This part, needed 100,000 times a year, carries motor, potentiometer and gear shafts inside a small servo. x is from the case's centre, z from the middle case's top edge; all axes lie at y = 0.
- It rests at z = -4 in a 37.9 x 17.9 mm seat; below that the case is 36.6 x 16.6 mm inside. The cover presses on it at z = 0.8, beside 2 mm screws at x = ±17.5, y = ±7.5. It also centres the cover's 37.8 x 17.8 mm mouth, across the width before the bushes in the cover meet the gear shafts; lengthwise the output shaft at x = -10.2 guides the cover until it is nearly down.
- x = -10.2: fixed inner ring of a 6 x 12 x 3 bearing, z = -0.8 to 2.2, loaded sideways by 250 N. Round it turns a 14.2 mm hub from z = -0.8 up, with a 16.85 mm wheel from z = 1.1 up. Potentiometer below, face at z = -6.4, collar 4.9 mm, screws 1.6 mm at y = ±6.5; its 3 mm shaft passes up through the bearing.
- x = 0.45: 4 mm bush, flange seat z = -2.5. A 14.95 mm wheel turns there, z = -2.2 to -1.2.
- x = 9.15: motor face z = -4, collar 6 mm, screws 1.6 mm at y = ±5.75. Its 3.5 mm pinion reaches z = -0.6 and drives that wheel.
- x = 9.24: second 4 mm bush, flange seat z = 2.2, inside the 8.5 mm bore of a 14.55 mm wheel, which turns from z = -0.8 up.
- Moulds have no slides.

All these shaft seats go into one moulding, so one tool fixes their distances. Glass-filled nylon suits the load: the bearing's boss, 6.05 mm outside and 3.4 mm inside for the potentiometer's shaft, sees 250 x 3.2 / 19.6 = 41 MPa at its foot.

The boss runs straight to the floor, because the 14.95 mm wheel passes it by only 0.15 mm. The shoulder under the bearing is flattened on that side for the same reason. Ribs over and under the 1.5 mm floor brace the boss, and the lower ones also seat the potentiometer.

The second bush sits right above the motor pinion, so a post roofs the pinion and carries the bush in its head. The post is open toward the wheel. A core pin from below shuts against the other mould half there, which leaves the window without a slide.

A 6.02 mm pilot centres the motor. The corners are cut open for the case screws, with pads beside them for the cover.

The model, in FreeCAD:

```python
"""Gear deck."""

import math
import FreeCAD as App
import Part
from FreeCAD import Vector

CASE_L, CASE_W = 40, 20
DRAFT = 0.6  # degrees
SCREW_X, SCREW_Y = 17.5, 7.5
SCREW_HOLE_D = 2.1
SPIGOT_L = 37.8
SPIGOT_W = 17.8
SPIGOT_PLAY = 0.1


class Gear:
    def __init__(self, module, teeth, shift, tip):
        self.module, self.teeth, self.shift, self.tip = module, teeth, shift, tip


PRESSURE_ANGLE = 20
MOTOR_PINION, WHEEL_1 = Gear(0.3, 9, 0.5, 3.5), Gear(0.3, 49, -0.5, 14.95)
PINION_2, WHEEL_3 = Gear(0.4, 9, 0.5, 4.7), Gear(0.4, 34, 0, 14.35)
PINION_3, OUTPUT_WHEEL = Gear(0.5, 10, 0.5, 6.4), Gear(0.5, 31, 0.4, 16.85)


def involute(angle):
    return math.tan(angle) - angle


def centres(pinion, wheel):
    """The centre distance of two shifted gears, from their working pressure angle."""
    count, pressure = pinion.teeth + wheel.teeth, math.radians(PRESSURE_ANGLE)
    working, wanted = pressure, involute(pressure) + 2 * math.tan(pressure) * (pinion.shift + wheel.shift) / count
    for _ in range(6):
        working -= (involute(working) - wanted) / math.tan(working) ** 2
    return round(pinion.module * count / 2 * math.cos(pressure) / math.cos(working), 2)


OUTPUT_X = -10.2
CENTRE_X = OUTPUT_X + centres(PINION_3, OUTPUT_WHEEL)
FAR_X = CENTRE_X + centres(PINION_2, WHEEL_3)
MOTOR_X = CENTRE_X + centres(MOTOR_PINION, WHEEL_1)
LEAD_IN = 0.3
BREAK = 0.1
GEAR_GAP = 0.4  # between gears that pass over each other: twice their end play
BUSH_H = 1.5
BUSH_FLANGE_T = 0.3
BUSH_SEAT_D = 3.96
DECK_BOTTOM, DECK_T = -4, 1.5
DECK_FLOOR = DECK_BOTTOM + DECK_T
WHEEL_1_T = 1
HAT_H = 4.9
CROWN_T = 1.5
GEAR_1_Z = DECK_FLOOR + BUSH_FLANGE_T
WHEEL_2_Z = OUTPUT_Z = GEAR_1_Z + WHEEL_1_T + GEAR_GAP
STUB_PROUD = 0.1  # the ends of pinions 2 and 3, not their wheels, bear on the bushes
PINION_2_Z = WHEEL_2_Z + HAT_H - CROWN_T - STUB_PROUD
MOTOR_PINION_Z, MOTOR_PINION_H = GEAR_1_Z - GEAR_GAP, 2
LOWER_BEARING_BORE, LOWER_BEARING_WIDTH = 6, 3
BEARING_GRIP = 0.05
RIM_T, RIM_TOP, PAD_D = 0.9, 0.8, 3.8
TONGUE_X, TONGUE_L, TONGUE_TOP = 5.5, 19, 2.6  # they centre the top cover across its width before the gear shafts meet its bushes
PEDESTAL_D, PEDESTAL_FLAT, POT_SHAFT_HOLE_D = 7.2, 2.8, 3.4
BRACE_W, BRACE_H, KEEL_W = 2, 1.3, 1.2  # ribs over and under the floor, from the journal to the rim
POST_D, POST_HEAD_D = 7.8, 5.8
POST_CEILING, POST_TOP = MOTOR_PINION_Z + MOTOR_PINION_H + GEAR_GAP, PINION_2_Z - BUSH_FLANGE_T
POST_WINDOW_X = CENTRE_X + WHEEL_1.tip / 2 + 0.25
MOTOR_PILOT_PLAY, MOTOR_SCREW_HOLE_D = 0.02, 1.8
POT_FACE_Z, POT_HUB_D, POT_BOSS_D, POT_PILOT_D, POT_PILOT_H = -6.4, 7.6, 3.3, 1.3, 3.8
SLEEVE_WALL = 1.7
MOTOR_BOSS_D = 6
MOTOR_SCREW_YS = (-5.75, 5.75)
POT_EAR_Y = 6.5
POT_BUSH_D = 4.9


def drafted_box(x_min, x_max, width, bottom, top, draft):
    """A box centred on the x axis; it narrows upward with a positive draft."""
    sections = []
    for z, inset in ((bottom, 0), (top, (top - bottom) * math.tan(math.radians(draft)))):
        x1, x2, y = x_min + inset, x_max - inset, width / 2 - inset
        sections.append(Part.makePolygon([Vector(x1, -y, z), Vector(x2, -y, z), Vector(x2, y, z),
                                          Vector(x1, y, z), Vector(x1, -y, z)]))
    return Part.makeLoft(sections, True, True)


def drafted_round(x, y, diameter, bottom, top, draft):
    """An upright cone; it narrows upward with a positive draft."""
    inset = (top - bottom) * math.tan(math.radians(draft))
    return Part.makeCone(diameter / 2, diameter / 2 - inset, top - bottom, Vector(x, y, bottom))


def corner_blocks(diameter, bottom, top, draft=0):
    """A round boss on each case screw, squared out into its corner."""
    sections = []
    for z, inset in ((bottom, 0), (top, (top - bottom) * math.tan(math.radians(draft)))):
        r = diameter / 2 - inset
        diagonal = r * math.sqrt(0.5)
        start, end = Vector(SCREW_X, SCREW_Y - r, z), Vector(SCREW_X - r, SCREW_Y, z)
        arc = Part.Arc(start, Vector(SCREW_X - diagonal, SCREW_Y - diagonal, z), end).toShape()
        sides = Part.makePolygon([end, Vector(SCREW_X - r, CASE_W / 2, z), Vector(CASE_L / 2, CASE_W / 2, z),
                                  Vector(CASE_L / 2, SCREW_Y - r, z), start])
        sections.append(Part.Wire([arc] + sides.Edges))
    block = Part.makeLoft(sections, True, True)
    pair = [block, block.mirror(Vector(0, 0, 0), Vector(1, 0, 0))]
    return pair + [b.mirror(Vector(0, 0, 0), Vector(0, 1, 0)) for b in pair]


POT_SPOTS = [(OUTPUT_X, -POT_EAR_Y), (OUTPUT_X, POT_EAR_Y)]
MOTOR_SPOTS = [(MOTOR_X, y) for y in MOTOR_SCREW_YS]
MOTOR_PILOT_D, POT_PILOT_BORE = MOTOR_BOSS_D + MOTOR_PILOT_PLAY, POT_BUSH_D + SPIGOT_PLAY
JOURNAL_TOP = OUTPUT_Z + LOWER_BEARING_WIDTH


def deck_tray():
    """The floor, the rim with a pad at each case screw, and two tongues."""
    tray = Part.makeBox(SPIGOT_L, SPIGOT_W, DECK_T, Vector(-SPIGOT_L / 2, -SPIGOT_W / 2, DECK_BOTTOM))
    tray = tray.fuse(drafted_box(-SPIGOT_L / 2, SPIGOT_L / 2, SPIGOT_W, DECK_FLOOR, TONGUE_TOP, DRAFT)).removeSplitter()
    tray = tray.makeChamfer(LEAD_IN, [e for e in tray.Edges if e.CenterOfMass.z > TONGUE_TOP - 0.001])
    tongue_start, tongue_end = TONGUE_X - TONGUE_L / 2, TONGUE_X + TONGUE_L / 2
    for x1, x2 in ((-CASE_L / 2, tongue_start), (tongue_end, CASE_L / 2)):
        tray = tray.cut(Part.makeBox(x2 - x1, CASE_W, TONGUE_TOP, Vector(x1, -CASE_W / 2, RIM_TOP)))
    across = [e for e in tray.Edges
              if abs(e.CenterOfMass.z - RIM_TOP) < 0.001 and abs(e.CenterOfMass.x) > SPIGOT_L / 2 - BREAK]
    tray = tray.makeChamfer(LEAD_IN, across)
    tray = tray.makeChamfer(2 * BREAK, [e for e in tray.Edges if e.CenterOfMass.z < DECK_BOTTOM + 0.001])
    room = drafted_box(-SPIGOT_L / 2 + RIM_T, SPIGOT_L / 2 - RIM_T, SPIGOT_W - 2 * RIM_T, DECK_FLOOR, TONGUE_TOP, -DRAFT)
    tray = tray.cut(room.cut(corner_blocks(PAD_D, DECK_FLOOR, TONGUE_TOP, DRAFT)))
    # open corners in place of holes
    tray = tray.cut(corner_blocks(SCREW_HOLE_D, DECK_BOTTOM, DECK_FLOOR))
    tray = tray.cut(corner_blocks(SCREW_HOLE_D, DECK_FLOOR, TONGUE_TOP, -DRAFT))
    return tray.removeSplitter()


def deck_bores():
    """What is cored from below: the pilots of motor and potentiometer, the rooms of pinion and shaft, and two screw holes."""
    bores = []
    for x, diameter, mouth, seat_top in ((MOTOR_X, MOTOR_PILOT_D, DECK_BOTTOM, DECK_FLOOR), (OUTPUT_X, POT_PILOT_BORE, POT_FACE_Z, DECK_BOTTOM)):
        bores.append(Part.makeCylinder(diameter / 2, seat_top - mouth, Vector(x, 0, mouth)))
        bores.append(Part.makeCone(diameter / 2 + LEAD_IN, diameter / 2, LEAD_IN, Vector(x, 0, mouth)))
    for x, diameter, bottom, top in ((MOTOR_X, MOTOR_PILOT_D, DECK_FLOOR, POST_CEILING), (OUTPUT_X, POT_SHAFT_HOLE_D, DECK_BOTTOM, JOURNAL_TOP)):
        bores.append(drafted_round(x, 0, diameter, bottom, top, DRAFT))
    for x, y in POT_SPOTS:
        bores.append(Part.makeCylinder(POT_PILOT_D / 2, POT_PILOT_H, Vector(x, y, POT_FACE_Z)))
    return bores


journal = (LOWER_BEARING_BORE + BEARING_GRIP) / 2
keel_end = (CASE_L - 2 * SLEEVE_WALL) / 2 - LEAD_IN

# hollow journal for the lower bearing, straight to its foot, where wheel 1 passes
adds = [
    Part.makeCylinder(journal, JOURNAL_TOP - LEAD_IN - DECK_FLOOR, Vector(OUTPUT_X, 0, DECK_FLOOR)),
    Part.makeCone(journal, journal - 2 * BREAK, LEAD_IN, Vector(OUTPUT_X, 0, JOURNAL_TOP - LEAD_IN)),
]

# the inner ring's shoulder, flattened toward wheel 1
pedestal = Part.makeCylinder(PEDESTAL_D / 2, OUTPUT_Z - DECK_FLOOR, Vector(OUTPUT_X, 0, DECK_FLOOR))
adds.append(pedestal.cut(Part.makeBox(PEDESTAL_D, PEDESTAL_D, OUTPUT_Z - DECK_FLOOR,
                                      Vector(OUTPUT_X + PEDESTAL_FLAT, -PEDESTAL_D / 2, DECK_FLOOR))))

# braces
brace_y = (SPIGOT_W - RIM_T) / 2
brace_end = (SPIGOT_L - RIM_T) / 2
adds.append(Part.makeBox(BRACE_W, 2 * brace_y, BRACE_H, Vector(OUTPUT_X - BRACE_W / 2, -brace_y, DECK_FLOOR)))
adds.append(Part.makeBox(OUTPUT_X + brace_end, BRACE_W, BRACE_H, Vector(-brace_end, -BRACE_W / 2, DECK_FLOOR)))

# keels, which are also the potentiometer's seat
adds.append(drafted_round(OUTPUT_X, 0, POT_HUB_D, POT_FACE_Z, DECK_BOTTOM, -DRAFT))
adds.append(drafted_box(OUTPUT_X - KEEL_W / 2, OUTPUT_X + KEEL_W / 2, 2 * POT_EAR_Y, POT_FACE_Z, DECK_BOTTOM, -DRAFT))
adds.append(drafted_box(-keel_end, keel_end + 2 * OUTPUT_X, KEEL_W, POT_FACE_Z, DECK_BOTTOM, -DRAFT))
for x, y in POT_SPOTS:
    adds.append(drafted_round(x, y, POT_BOSS_D, POT_FACE_Z, DECK_BOTTOM, -DRAFT))

# post over the motor pinion, open toward wheel 1
post = drafted_round(MOTOR_X, 0, POST_D, DECK_FLOOR, POST_TOP - BUSH_H, DRAFT)
adds.append(post.cut(drafted_box(POST_WINDOW_X - POST_D, POST_WINDOW_X, 2 * POST_D, DECK_FLOOR, POST_TOP - BUSH_H, -DRAFT)))

# its head carries the lower bush of gear 2
adds.append(drafted_round(FAR_X, 0, POST_HEAD_D, POST_CEILING, POST_TOP, DRAFT))

deck = deck_tray().multiFuse(adds).removeSplitter()

for x, top in ((CENTRE_X, DECK_FLOOR), (FAR_X, POST_TOP)):
    deck = deck.cut(Part.makeCylinder(BUSH_SEAT_D / 2, BUSH_H, Vector(x, 0, top - BUSH_H)))
for x, y in MOTOR_SPOTS:
    deck = deck.cut(Part.makeCylinder(MOTOR_SCREW_HOLE_D / 2, TONGUE_TOP - POT_FACE_Z, Vector(x, y, POT_FACE_Z)))
for bore in deck_bores():
    deck = deck.cut(bore)

result = deck.removeSplitter()
Part.show(result)
```
